- A servo case pokes through a window in a sloping body panel of a small robot. This part hides the gap between them; it needn't keep water out.
- Datum: the middle of the panel's lower edge, y up the slope, on the outer face. The panel leans at 36°.
- Window: 21.4 mm wide, from y = 25.8 to 69.5 mm.
- Case: upright, 20 mm wide, centred. It cuts the outer face from y = 28.4 to 68.6 mm.
- The panel tapers from 59 mm wide at y = 0 to 22.5 mm at y = 84 mm.
- The panel lifts straight up off the case whenever the cells are changed, so the part may be fixed to the panel only.
- The gap at the lower end may stay open.
- Indoor use, with light rubbing. 40 a year.

Something soft should touch the case, since the panel slides past it at each change of cells. I use 1 mm EPDM sheet, laser cut flat, which needs no die for 40 pieces.

The shape is a U, open at the lower end. Its legs stand 20 mm apart, the width of the case, so they cover the 0.7 mm gap on each side. They are 2.5 mm wide, which leaves 1.8 mm on the panel for glue.

The inner edge of the crosspiece lies at y = 69.3 mm. With the panel leaning at 36°, the strip's outer surface then just meets the upright case, and the rest of its thickness stays clear when the panel lifts. The U is 25 mm wide overall. The panel is still 27.8 mm wide at the crosspiece's upper edge, so nothing overhangs. The outer corners are rounded at 2.5 mm.

The part in build123d (millimetres):

```python
"""Servo gasket. A U round the servo's case, in the facet's x and y; it is open toward the rim."""

import math
from build123d import *

BASE_R = 110  # centre to the middle of a facet's lower edge
SLOPE = 36
SIN, COS, TAN = (f(math.radians(SLOPE)) for f in (math.sin, math.cos, math.tan))
SERVO_W = 20
SERVO_BACK = 26.7
SERVO_SHOULDER = 5.8
SERVO_X = 87  # the backs of the servos
EAR_X = SERVO_X - SERVO_BACK
SHOULDER_X = EAR_X - SERVO_SHOULDER
GASKET_T, GASKET_W = 1, 2.5

foot, top = (BASE_R - SERVO_X) / COS, (BASE_R - SHOULDER_X + GASKET_T * SIN) / COS
with BuildPart() as gasket:
    with BuildSketch() as strip:
        with Locations((0, foot)):
            Rectangle(SERVO_W + 2 * GASKET_W, top - foot + GASKET_W, align=(Align.CENTER, Align.MIN))
            fillet(strip.vertices().group_by(Axis.Y)[-1], GASKET_W)
            Rectangle(SERVO_W, top - foot, align=(Align.CENTER, Align.MIN), mode=Mode.SUBTRACT)
    extrude(amount=GASKET_T)

result = gasket.part
```
